An installer turns this screw to set how fast a door closes. It meters oil at up to 60 bar, from -15 to 40 °C, and must also shut the passage fully. Each closer has two, so 200,000 a year.

Everything it meets is in the body, measured outward from the edge of the seat:
- the passage, 5 mm H7, runs inward from that edge
- a 7.2 mm bore runs outward from it to the thread, and carries the oil along the needle's stem
- oil arrives by a 3 mm port centred at 2 mm on one needle, 12 mm on the other
- M8 x 0.75 thread from 12.7 to 18.8 mm
- smooth 9 mm bore from there to the mouth at 25.8 mm, for a 6.5 x 1.5 mm O-ring
- two lugs, bent in after fitting, with their undersides at 24.8 mm and their tips 3.9 mm from the axis

The lugs have to stop it two turns from shut, with a screwdriver still able to reach it. The setting must be fine enough for a person to find by hand.

Two turns of this thread are only 1.5 mm of travel, so the metering has to happen gradually within it. The tip is 4.98 mm, a close fit in the 5 mm passage, and carries a 68 degree vee that deepens to 1.15 mm over its last 2.3 mm. After the first quarter turn, each turn out brings a section 0.375 mm deeper to the seat's edge. Behind the vee, a cone up to the 6 mm stem closes on that edge. A land of 0.2 mm parts the vee from the line where the cone seals. Without it, a vee milled 0.05 mm too deep would start 0.1 mm further back, nick the cone and leak when shut; with it, 0.1 mm of land is still left. In return the first quarter turn passes almost nothing, and the vee is 0.65 mm deep at the seat's edge when the needle is fully open.

The O-ring groove lies outside the thread, so the ring stays in smooth bore. Its drag also holds the setting. Oil pushes out with 6 x 64 = 380 N, which four to five turns of thread carry.

At the outer end a 7.4 mm boss passes between the lugs, and the 8.9 mm shoulder below it catches under them. The slot is 1.2 mm wide.

Brass C360 turns cleanly and won't rust. The vee and slot are milled after turning.

CAD program (FreeCAD, mm):

```python
"""Speed needle. z = 0 is its slotted face, and the tip points to -z. When it is shut, the seat's edge lies at z = -24.5."""

import math
import FreeCAD as App
import Part
from FreeCAD import Vector

NEEDLE_BORE = 9
NEEDLE_M = 8
GALLERY_D = 5
RING_GROOVE = 2.15
RING_GAP = 1.15
NEEDLE_BOSS, NEEDLE_RING, NEEDLE_LAND, NEEDLE_RELIEF, NEEDLE_THREAD, NEEDLE_SEAT, NEEDLE_L = 1.2, 3.5, 5.4, 1.5, 10.6, 24.5, 27
NEEDLE_BOSS_D, NEEDLE_LAND_D, NEEDLE_STEM_D, NEEDLE_TIP_D = 7.4, 8.9, 6, 4.98
NEEDLE_SLOT_W, NEEDLE_SLOT, VEE_ANGLE, VEE_DEEP = 1.2, 1.6, 68, 1.15
VEE_LAND = 0.2  # from the line where the cone seals to the start of the vee


def tan(degrees):
    return math.tan(math.radians(degrees))


def needle_steps():
    """Diameters, and lengths from the slotted face, listed from tip to head without the grooves."""
    cone = NEEDLE_SEAT + (GALLERY_D - NEEDLE_TIP_D) / 2
    return [(NEEDLE_TIP_D - 0.4, NEEDLE_L), (NEEDLE_TIP_D, NEEDLE_L - 0.2), (NEEDLE_TIP_D, cone), (NEEDLE_STEM_D, cone - (NEEDLE_STEM_D - NEEDLE_TIP_D) / 2),
            (NEEDLE_STEM_D, NEEDLE_THREAD), (NEEDLE_M - 1, NEEDLE_THREAD), (NEEDLE_M, NEEDLE_THREAD - 0.5), (NEEDLE_M, NEEDLE_LAND + 1), (NEEDLE_LAND_D, NEEDLE_LAND + 1),
            (NEEDLE_LAND_D, NEEDLE_BOSS), (NEEDLE_BOSS_D, NEEDLE_BOSS), (NEEDLE_BOSS_D, 0)]


root = NEEDLE_BORE - 2 * RING_GAP
bottom = Vector(0, 0, -NEEDLE_L)
profile = Part.makePolygon([bottom, *[Vector(d / 2, 0, -at) for d, at in needle_steps()], Vector(0, 0, 0), bottom])
needle = Part.Face(profile).revolve(Vector(0, 0, 0), Vector(0, 0, 1), 360)

for start, width in ((NEEDLE_RING - RING_GROOVE / 2, RING_GROOVE), (NEEDLE_LAND, NEEDLE_RELIEF)):
    base = Vector(0, 0, -start - width)
    groove = Part.makeCylinder(NEEDLE_BORE / 2, width, base).cut(Part.makeCylinder(root / 2, width, base))
    needle = needle.cut(groove)

slot = Part.makeBox(NEEDLE_BORE, NEEDLE_SLOT_W, NEEDLE_SLOT, Vector(-NEEDLE_BORE / 2, -NEEDLE_SLOT_W / 2, -NEEDLE_SLOT))
needle = needle.cut(slot)

vee_dir = Vector(0, -VEE_DEEP, -(NEEDLE_L - NEEDLE_SEAT - VEE_LAND))
vee_dir.normalize()
vee_out = Vector(1, 0, 0).cross(vee_dir)
vee_side = Vector(2 * tan(VEE_ANGLE / 2), 0, 0)
# the cut begins outside the tip, and clear of the cone
vee_root = Vector(0, NEEDLE_TIP_D / 2, -NEEDLE_SEAT - VEE_LAND) - vee_dir * (VEE_LAND / 2)
vee_profile = Part.makePolygon([vee_root, vee_root + vee_out * 2 + vee_side, vee_root + vee_out * 2 - vee_side, vee_root])
vee = Part.Face(vee_profile).extrude(vee_dir * 4)

result = needle.cut(vee).removeSplitter()
Part.show(result)
```
